- Pivot for a push link on a tilting rocker in a welding positioner. The rocker is a welded steel plate, 25 mm thick, with a rounded end of 55 mm radius that can be bored to suit.
- The link's bronze bush has a 60 mm bore with a 1 mm chamfer at each mouth. It runs from 0.5 to 34 mm off the rocker's face, and the link's plate is centred 21.5 mm off that face.
- Load: 100 kN across the pivot, in slow swings.
- A retaining washer closes the free end, 34.5 mm off the rocker's face. It has two M6 screws, 14 mm either side of the centre, and a hole for an M8 × 1 grease nipple 20 mm off centre, at right angles to the line of the screws.
- The bush must get grease through this part.
- Forty a year; dusty hall.

The pivot stands out from one plate only, so its root, 1.5 mm under the rocker's face, takes all the bending: 100 kN × 23 mm / 21,100 mm³ = 109 MPa. That is mild enough for S355, which also welds well to the rocker. I turn it from bar.

A plain 60 mm pin would put its weld right at the highest stress. So the stud has a boss of 80 mm, 25 mm long, that fills the plate's thickness and can be welded on both faces, in 6 mm bevels at the mouths of the rocker's bore. It leaves 15 mm of plate around it. A 2 mm fillet eases the step to the pin. Level with the rocker's face it would foul the bush: when the link drifts against the rocker, the bush's chamfer ends 1 mm off the face, where the fillet would still stand 0.27 mm proud of the pin, and the play is only 0.03 mm a side. So the fillet rises from a recess in the boss's face, 66 mm across and 1.5 mm deep, and ends 0.5 mm off the rocker's face, within the bush's chamfer. A 1 mm fillet would just fit without the recess, but it would sharpen the notch where the bending is highest.

The pin is 59.94 mm, which leaves running play in the bush. The nipple's thread is in the free end. From it a drilling meets a 4 mm cross hole 17 mm from the end, at the middle of the bush. Drilling and screw holes all stop short of the root. The M6 holes are 18 mm deep.

CAD program (build123d, mm):

```python
"""Link stud. Its origin is the middle of the boss's far end, and the pin points up. The rocker's face toward the link is at z = 25."""

from functools import cache
from build123d import *

PLATE = 25
RUN, END_PLAY, LEAD_IN = 0.06, 0.5, 1  # off a running pin, along a pin, at each mouth
LINK_D = 60
KEEPER_PAIR = 14
LINK_Y = 257
ROCKER_Y = 291
STUD_BOSS = 80
STUD_FILLET = 2
STUD_RECESS = (66, 1.5)  # sinks the fillet, clear of the bush's chamfer: diameter, depth
STUD_Y = LINK_Y - END_PLAY
STUD_L = ROCKER_Y + PLATE - STUD_Y
PIN_THREAD = 18
GREASE_AT = 20
CROSS_D = 4
NIPPLE_THREAD = (8, 1, 8)
LINK_GREASE = tuple((GREASE_AT, end, 17) for end in (1, 0))
BOTTOM = (Align.CENTER, Align.CENTER, Align.MIN)


def mouths(part, *diameters):
    """The full circles of these diameters among the part's edges."""
    return part.edges().filter_by(GeomType.CIRCLE).filter_by(lambda e: e.is_closed and any(abs(2 * e.radius - d) < 0.01 for d in diameters))


def ends(part):
    return part.edges().group_by(Axis.Z)[0] + part.edges().group_by(Axis.Z)[-1]


def on(points, z):
    return [(x, y, z) for x, y in points]


PIN_PAIR = [(0, -KEEPER_PAIR), (0, KEEPER_PAIR)]


@cache
def make_pin(d, length, tapped_ends=1, lead_in=LEAD_IN, grease=()):
    with BuildPart() as pin:
        Cylinder((d - RUN) / 2, length, align=BOTTOM)
        chamfer(ends(pin), lead_in)
        with Locations(*on(PIN_PAIR, length), *on(PIN_PAIR, 0) * (tapped_ends - 1)):
            Hole(6 / 2, PIN_THREAD)
        size, pitch, thread_l = NIPPLE_THREAD
        for x, end, depth in grease:
            with Locations((x, 0, end * length)):
                Hole(size / 2, thread_l)
                Hole((size - pitch) / 2, depth + CROSS_D)
            with Locations(Plane.YZ.offset(d / 2) * Pos(0, abs(end * length - depth))):
                Hole(CROSS_D / 2, d / 2 - x)
    return pin.part


@cache
def make_link_stud():
    with BuildPart() as stud:
        Cylinder((STUD_BOSS - RUN) / 2, PLATE, align=BOTTOM)
        with Locations((0, 0, PLATE)):
            Hole(STUD_RECESS[0] / 2, STUD_RECESS[1])
        add(make_pin(LINK_D, STUD_L, grease=LINK_GREASE[:1]))  # after the recess, which would cut it
        chamfer(mouths(stud, STUD_BOSS - RUN), LEAD_IN / 2)
        fillet(mouths(stud, LINK_D - RUN).sort_by(Axis.Z)[0], STUD_FILLET)
    return stud.part


result = make_link_stud()
```
